This one-piece front closes a 1U gap in a 19-inch rack and carries a spring latch near each end.

- Rack: front 482.6 mm wide, unit 44.45 mm; 9.5 mm square holes on 465.1 ±1.6 by 31.75 mm centres; opening 450 to 452 mm.
- Latch seats, measured from the panel's middle: flat floor 2 mm thick, its back level with the rail fronts. Foot slot 192.9 to 197.9 mm, 16.9 mm high (19 mm up to 195.4). Window 204 to 215 mm, 19 mm high, with a 5.8 mm high notch inward to 200.8.
- Keep the floor clear from 191 to 220 mm for a latch 16.5 mm high.
- Guide the latch's 18.6 mm high bolt for 10 mm behind the floor.
- Hooks arrive 13.5 mm behind the rail fronts; centre to 1.4 mm by then in nominal holes.
- Load: 30 N anywhere, either way.
- UL 94 V-1, black throughout, 20 to 40 °C.
- At most 110 g and 20 mm behind the rails; 100,000 a year.

Stiffness at low mass decides the section: a hollow 2.5 mm wall with flanges 8 mm deep, a lengthwise rib and eight cross ribs. At 30 N in mid-span the flange tips see about 14 MPa.

The material is black V-0 ABS, injection moulded in a two-plate mould that opens front to back. Slots and windows shut off steel on steel, so no slides are needed. Ribs are 1.3 mm thick and the pegs are cored, to limit sink marks.

Height is 43.65 mm, 0.8 mm under the unit. Pegs 8.8 mm high leave 0.35 mm up and down. A key on each peg's inner side leaves 1.05 mm of side play, enough for a panel 0.5 mm short in the widest holes, and in nominal holes 1.3 mm at 13.5 mm depth.

The flanges are 448 mm long, so a long, warm panel still passes a 450 mm opening. Cheeks 10 mm deep stand above and below each window to guide the bolt.

CAD program (CadQuery, mm):

```python
"""Panel."""

import cadquery as cq
from math import cos, radians, tan

WIDTH, HEIGHT = 482.6, 43.65
HOLES_X, HOLES_Z, HOLE = 465.1, 31.75, 9.5
HOLES_SCATTER, MOULD_SCATTER = 1.6, 0.5  # of HOLES_X, and of the panel's length, either way
OPENING = 450  # between the rails, at least
DRAFT, FINE_DRAFT, MATT_DRAFT = 1, 0.5, 3
PLAY = 0.2
ROOT_R = 0.4
WALL, FLOOR = 2.5, 2  # of the face and of the pockets
EDGE, CROWN, EDGE_R = 4, 3, 0.5
END, BEVEL = 4.3, 19  # thickness at the ends, and the angle of their bevel
FLANGE_LENGTH, FLANGE_DEPTH, FLANGE_STEP = OPENING - 2, 8, 0.4  # a long, warm panel still passes between the rails
FLANGE_LEAD, FLANGE_R = 9, 2
GATE_PAD_W, GATE_PAD_DEPTH = 12, 2  # on the lower flange, where the gate is cut off
PEG_W, PEG_H, PEG_LENGTH, PEG_TAPER = 6.5, 8.8, 15, 1.5
PEG_WALL = 1.6  # the pegs are cored
KEY = (HOLE - PEG_W - HOLES_SCATTER - MOULD_SCATTER) / 2  # leaves only the side play that a short panel needs in the widest hole spacing
KEY_LENGTH, KEY_LEAD = 13.5, 1.5  # it centres the panel before the hooks meet the rails
RIB, RIB_BACK, SPINE, RIB_PITCH, RIB_COUNT = 1.3, 7, 380, 44, 8
POCKET_X, POCKET_W, POCKET_H = 206.8, 37, 27.5  # at the floor
POCKET_R, POCKET_DRAFT, POCKET_BLEND, RIM_R = 2.8, 12, 1.2, 0.8
FRONT = EDGE + CROWN
LATCH_X, LATCH_H = 195.5, 16.5
FOOT_FROM = -3.2
PRELOAD = 0.6  # the slot's inner end lies so far outward of the latch's foot as moulded; fitted, the foot is pushed out by that much and the latch's spring presses
SLOT_FROM, SLOT_TO, RELIEF_W = FOOT_FROM + PRELOAD, 2.4, 2.5
WINDOW_FROM, WINDOW_TO, WINDOW_H = 8.5, 19.5, 19
CHEEK = 10  # walls above and below the window guide the bolt and close its sides against air
NOTCH_W, NOTCH_H = 3.2, 5.8  # in the bridge: the hook's horn passes it as the latch goes in
OPENINGS = [(SLOT_FROM, SLOT_TO, LATCH_H + 2 * PLAY), (SLOT_FROM, SLOT_FROM + RELIEF_W, WINDOW_H), (WINDOW_FROM, WINDOW_TO, WINDOW_H),
            (WINDOW_FROM - NOTCH_W, WINDOW_TO, NOTCH_H)]


def slope(angle):
    return tan(radians(angle))


def crowned_bar(inset=0):
    """The panel's front as a solid; with an inset, the hollow behind it."""
    half, reach, apex = HEIGHT / 2 - inset, WIDTH / 2 - inset, FRONT - inset
    edge = apex - CROWN * (2 * half / HEIGHT) ** 2
    end = END + inset * slope(BEVEL) - inset / cos(radians(BEVEL))
    side, corner = half - edge * slope(MATT_DRAFT), reach - end * slope(MATT_DRAFT)
    right = [(corner - EDGE / slope(BEVEL), -end - EDGE), (corner, -end), (reach, 0)]
    plan = (
        cq.Workplane("XY", origin=(0, 0, -HEIGHT))
        .polyline(right + [(-x, y) for x, y in reversed(right)])
        .close()
        .extrude(2 * HEIGHT)
    )
    return (
        cq.Workplane("YZ", origin=(-WIDTH, 0, 0))
        .moveTo(-edge, side)
        .lineTo(0, half)
        .lineTo(0, -half)
        .lineTo(-edge, -side)
        .threePointArc((-apex, 0), (-edge, side))
        .close()
        .extrude(2 * WIDTH)
        .edges("|X")
        .edges("<Y")
        .fillet(EDGE_R)
        .intersect(plan)
    )


def pockets(wall=0):
    """Both finger pockets as solids; with a wall, the cups behind them."""
    grow = wall * slope(45 - POCKET_DRAFT / 2)
    outline = cq.Sketch().rect(POCKET_W + 2 * grow, POCKET_H + 2 * grow).vertices().fillet(POCKET_R + grow)
    return (
        cq.Workplane("XZ", origin=(0, wall - FLOOR, 0))
        .pushPoints([(-POCKET_X, 0), (POCKET_X, 0)])
        .placeSketch(outline)
        .extrude(FRONT + wall, taper=-POCKET_DRAFT)
        .faces(">Y")
        .edges()
        .fillet(POCKET_BLEND)
    )


def front():
    """All that shows of the panel, as a solid: the crowned bar with its pockets."""
    block = crowned_bar().cut(pockets())
    crown = max(block.faces("%CYLINDER").vals(), key=lambda face: face.Area())
    return block.newObject([edge for rim in crown.innerWires() for edge in rim.Edges()]).fillet(RIM_R)


def drafted(width, height, fore, aft, angle, radius=0, centres=((0, 0),)):
    """Rectangles on the back of the ears, drawn from y = fore to aft and narrowing to the rear."""
    start, direction = (fore, 1) if angle > 0 else (aft, -1)  # from the wide end
    grow = -start * slope(angle)
    outline = cq.Sketch().rect(width + 2 * grow, height + 2 * grow)
    if radius:
        outline = outline.vertices().fillet(radius + grow)
    return (
        cq.Workplane(cq.Plane(origin=(0, start, 0), xDir=(1, 0, 0), normal=(0, direction, 0)))
        .pushPoints(list(centres))
        .placeSketch(outline)
        .extrude(aft - fore, taper=abs(angle))
    )


def flange():
    """The top flange; its tapered ends centre the panel between the rails."""
    low, high = HEIGHT / 2 - WALL, HEIGHT / 2 - FLANGE_STEP
    lead, rise = FLANGE_DEPTH * slope(FLANGE_LEAD), FLANGE_DEPTH * slope(DRAFT)
    half = FLANGE_LENGTH / 2
    plan = (
        cq.Workplane("XY")
        .polyline([(-half, 0), (half, 0), (half - lead, FLANGE_DEPTH), (lead - half, FLANGE_DEPTH)])
        .close()
        .extrude(HEIGHT)
        .edges("|Z")
        .edges(">Y")
        .fillet(FLANGE_R)
    )
    return (
        cq.Workplane("YZ", origin=(-FLANGE_LENGTH, 0, 0))
        .polyline([(0, low), (FLANGE_DEPTH, low + rise), (FLANGE_DEPTH, high - rise), (0, high)])
        .close()
        .extrude(2 * FLANGE_LENGTH)
        .intersect(plan)
    )


def peg():
    """A hollow, tapered peg for the 9.5 square hole of the right-hand rail, with its key."""
    solid = drafted(PEG_W, PEG_H, -FRONT, PEG_LENGTH, PEG_TAPER, 2 * EDGE_R)
    bore = drafted(PEG_W - 2 * PEG_WALL, PEG_H - 2 * PEG_WALL, -FRONT, PEG_LENGTH, -FINE_DRAFT, EDGE_R)
    crest, root = -PEG_W / 2 - KEY, (PEG_WALL - PEG_W) / 2
    key = (
        cq.Workplane("XY", origin=(0, 0, -RIB))
        .polyline([(root, -FRONT), (root, KEY_LENGTH + KEY_LEAD), (crest + KEY_LENGTH * slope(DRAFT), KEY_LENGTH),
                   (crest - FRONT * slope(DRAFT), -FRONT)])
        .close()
        .extrude(2 * RIB)
        .intersect(drafted(2 * PEG_W, RIB, -FRONT, PEG_LENGTH, FINE_DRAFT))
    )
    return key.union(solid).cut(bore)


def ribs():
    """A spine from pocket to pocket, crossed by short ribs."""
    block = drafted(RIB_COUNT * RIB_PITCH, HEIGHT - WALL, -FRONT, RIB_BACK, FINE_DRAFT)
    centres = [((i - RIB_COUNT / 2) * RIB_PITCH, side * (RIB / 2 + HEIGHT / 4))
               for i in range(RIB_COUNT + 1) for side in (1, -1)]
    spaces = drafted(RIB_PITCH - RIB, HEIGHT / 2, -FRONT, RIB_BACK, -FINE_DRAFT, ROOT_R, centres)
    spine = drafted(SPINE, RIB, -FRONT, RIB_BACK, FINE_DRAFT, ROOT_R)
    return block.cut(spaces).union(spine)


outside, hollow, lip, pin = front(), crowned_bar(WALL), flange(), peg()
grid, cups, recesses = ribs(), pockets(FLOOR), pockets()
cheek = drafted(WINDOW_TO - SLOT_TO, RIB, 0, CHEEK, DRAFT).translate((LATCH_X + (SLOT_TO + WINDOW_TO) / 2, 0, 0))
openings = [drafted(x1 - x0, high, -FRONT, 0, -DRAFT).translate((LATCH_X + (x0 + x1) / 2, 0, 0)) for x0, x1, high in OPENINGS]

# ribs, pocket cups, flanges and pegs, trimmed to the hollow back
panel = grid.union(cups)
for turn in (0, 180):
    panel = panel.union(lip.rotate((0, 0, 0), (0, 1, 0), turn))
    for z in (-HOLES_Z / 2, HOLES_Z / 2):
        panel = panel.union(pin.translate((HOLES_X / 2, 0, z)).rotate((0, 0, 0), (0, 1, 0), turn))
surround = cq.Workplane("XY").box(WIDTH, HEIGHT, HEIGHT).translate((0, -HEIGHT / 2, 0)).cut(hollow)
panel = panel.cut(surround).cut(recesses)
gate_pad = (
    cq.Workplane("XY", origin=(0, 0, -HEIGHT / 2))
    .box(GATE_PAD_W, GATE_PAD_DEPTH, WALL / 2, centered=(True, False, False))
)
panel = panel.union(gate_pad)

# crowned front wall
panel = panel.union(outside.cut(hollow))

# slot for each latch's foot, window for its bolt, and the window's cheeks
for turn in (0, 180):
    for opening in openings:
        panel = panel.cut(opening.rotate((0, 0, 0), (0, 1, 0), turn))
    for side in (1, -1):
        panel = panel.union(cheek.translate((0, 0, side * (WINDOW_H + RIB) / 2)).rotate((0, 0, 0), (0, 1, 0), turn))

result = panel
```
